For steering linkages with a push rod on each side, a hobby servo comes with a double-ended output arm, 200,000 a year. Each end takes 1.2 mm link wire at a choice of distances from about 7 mm to at least 15 mm from the axis, and either end may carry the full stall torque of 0.64 N m. From the tip of the servo's spline (standard 25 teeth, 5.9 mm crests, 5.4 mm roots, 4 mm long), the fixed top of the servo is 4.2 mm down; a 2.6 mm screw with a 5.5 mm head comes in from the other side.

Bending sets the arm's shape. With the link in the outer hole, at 16.8 mm, stall means 0.64 / 0.0168 = 38 N. The moment grows toward the hub, so each arm tapers from 9.2 mm wide at its root to a round tip of 2.5 mm radius. At the innermost hole, where the arm is about 8 mm wide and 2 mm thick, the stress is some 16 MPa, which PA6 bears easily.

Each arm has four 1.4 mm holes, at 7.5, 10.5, 13.5 and 16.8 mm, so the user can trade force for stroke. A 12.8 mm disc joins the arms round the hub.

The arm is injection moulded, with the spline socket formed in the tool. The socket is 3.5 mm deep, so the hub stays 0.7 mm clear of the servo, and 0.03 mm tight against play. The screw head sits in a 6 mm recess.

The part in build123d (millimetres):

```python
"""Two-arm horn."""

from math import acos, atan2, cos, degrees, hypot, radians, sin
from typing import NamedTuple
from build123d import *

class Arm(NamedTuple):
    reach: float
    tip_r: float
    root_x: float
    root_half: float
    holes: tuple


SHORT_DRAFT = 1
EDGE_R = 0.5
BLEND_R = 0.3
END_PLAY = 0.1
SPLINE_TEETH = 25
SPLINE_D = 5.9
SPLINE_ROOT_D = 5.4
HORN_T, HORN_HUB_D, HORN_H, HORN_SOCKET, HORN_HOLE = 2, 8.8, 5.5, 3.5, 1.4
HORN_SCREW_HOLE, HORN_RECESS_D, HORN_RECESS, SPLINE_GRIP = 2.8, 6, 0.8, 0.03  # the socket is tight on the spline
TWO_ARM_CENTRE_D = 12.8
TWO_ARM = Arm(19.8, 2.5, 4.5, 4.6, (7.5, 10.5, 13.5, 16.8))


def polar(radius, angle):
    return radius * cos(radians(angle)), radius * sin(radians(angle))


def at_height(z):
    return Plane.XY.offset(z)


def extrude_drafted(amount, draft_angle, mode=Mode.ADD, end_r=0):
    """Extrudes the last sketch along z and drafts its walls; a positive angle narrows it away from the sketch. end_r rounds the far edge."""
    for prism in extrude(amount=amount, mode=Mode.PRIVATE).solids():
        start, *walls, _ = prism.faces().sort_by(Axis.Z, reverse=amount < 0)
        drafted = prism.draft(walls, Plane(start.center(), z_dir=(0, 0, amount)), draft_angle)
        if end_r:
            drafted = drafted.fillet(end_r, drafted.edges().group_by(Axis.Z, reverse=amount < 0)[-1])
        add(drafted, mode=mode)


def serrated(play=0):
    """The 25T spline, with flat crests and roots."""
    step = 360 / SPLINE_TEETH
    tooth = [(SPLINE_ROOT_D, -0.4), (SPLINE_D, -0.1), (SPLINE_D, 0.1), (SPLINE_ROOT_D, 0.4)]
    with BuildSketch(mode=Mode.PRIVATE) as outline:
        Polygon(*[polar((d + play) / 2, 90 + (k + part) * step) for k in range(SPLINE_TEETH) for d, part in tooth], align=None)
    return outline.sketch


def arms(count, reach, tip_r, root_x, root_half, holes):
    """Tapered arms with round tips, each with a row of link holes."""
    with BuildSketch(mode=Mode.PRIVATE) as arm:
        centre = reach - tip_r
        run = hypot(centre - root_x, root_half)
        touch = 180 - degrees(atan2(root_half, centre - root_x) + acos(tip_r / run))
        x, y = polar(tip_r, touch)
        with BuildLine():
            Polyline((centre + x, y), (root_x, root_half), (0, root_half), (0, -root_half), (root_x, -root_half), (centre + x, -y))
            ThreePointArc((centre + x, -y), (reach, 0), (centre + x, y))
        make_face()
        with Locations(*[(r, 0) for r in holes]):
            Circle(HORN_HOLE / 2, mode=Mode.SUBTRACT)
    with BuildSketch(mode=Mode.PRIVATE) as star:
        with PolarLocations(0, count):
            add(arm.sketch)
    return star.sketch


def horn(plate):
    """A horn lying on its outer face, with the 25T socket upward."""
    with BuildPart() as part:
        with BuildSketch():
            add(plate)
        extrude(amount=HORN_T)
        fillet(part.faces().sort_by(Axis.Z)[-1].outer_wire().edges(), BLEND_R)
        with BuildSketch(at_height(HORN_T)):
            Circle(HORN_HUB_D / 2)
        extrude_drafted(HORN_H - HORN_T, SHORT_DRAFT)
        fillet(part.edges().group_by(Axis.Z)[-1], BLEND_R)
        with BuildSketch(at_height(HORN_H)):
            add(serrated(-SPLINE_GRIP))
        extrude(amount=-HORN_SOCKET, mode=Mode.SUBTRACT)
        with BuildSketch(Plane.XZ):  # lead-in of the socket
            Polygon((0, HORN_H), (SPLINE_D / 2 + END_PLAY, HORN_H), (SPLINE_ROOT_D / 2 - END_PLAY, HORN_H - EDGE_R), (0, HORN_H - EDGE_R), align=None)
        revolve(axis=Axis.Z, mode=Mode.SUBTRACT)
        with Locations(Plane((0, 0, 0), z_dir=(0, 0, -1))):
            CounterBoreHole(HORN_SCREW_HOLE / 2, HORN_RECESS_D / 2, HORN_RECESS)
    return part.part


with BuildSketch() as plate:
    add(arms(2, *TWO_ARM))
    Circle(TWO_ARM_CENTRE_D / 2)

result = horn(plate.sketch)
```
